Where a manipulator's forearm hangs from its elbow, a 40 mm upright spindle passes down through a 70 mm square tube with 3 mm walls, and this part has to spread the spindle's 0.5 kN·m of bending along the tube. The datum is the elbow axis at the tube's top face: the tube begins 55 mm behind it, the spindle has a 50 mm shoulder 10 mm up, a brake caliper with a foot 76 mm wide bolts down at the same height by two M8 screws 142 mm behind the axis and 48 mm apart, and a stop post with a base of 40 x 25 mm stands 187 mm ahead. The brake pulls sideways with 1,050 N and the post takes about 1 kN sideways, 94 mm above its base; a hose fitting begins 340 mm ahead, and the yearly need is 60.

Spindle, caliper and stop post all want a face 10 mm above the tube, so one flat plate of 10 mm S355 serves all three. It is laser-cut, 369 mm long and 76 mm wide.

The width leaves 3 mm of ledge on each side of the tube for long fillet welds. The plate lies on 270 mm of tube, so its share of the spindle's moment enters the side walls over that length instead of bending the 3 mm top wall around a 40 mm hole. The spindle passes through a 40.4 mm hole and its shoulder rests on the plate.

Behind the tube the plate runs on for 99 mm as the caliper's bracket, with two 9 mm holes. The brake's pull acts across the plate's 76 mm width, its stiff direction. In front it ends 8 mm beyond the stop post, which leaves room to weld all round the post.

The part in OpenSCAD (millimetres):

```openscad
// Elbow saddle.

$fn = 96;

clear_8 = 9;
caliper_out = 36;
caliper_screw_x = 24;
caliper_screws = 48;
elbow_bearing_d = 40;
elbow_disc_d = 236;
saddle_t = 10;
saddle_w = 76;
saddle_front = 215;
saddle_r = 8;
eps = 0.01;

back = elbow_disc_d / 2 + caliper_out;

module hole(d, z0, z1, at = [[0, 0]]) {
    for (p = at)
        translate([p[0], p[1], z0 - eps])
            cylinder(d = d, h = z1 - z0 + 2 * eps);
}

saddle_holes = [
    for (s = [-1, 1])
        [-elbow_disc_d / 2 - caliper_screw_x, s * caliper_screws / 2]
];

difference() {
    linear_extrude(saddle_t)
        offset(r = saddle_r)
            translate([-back + saddle_r, -saddle_w / 2 + saddle_r])
                square([saddle_front + back - 2 * saddle_r, saddle_w - 2 * saddle_r]);
    hole(elbow_bearing_d + 0.4, 0, saddle_t);
    hole(clear_8, 0, saddle_t, saddle_holes);
}
```
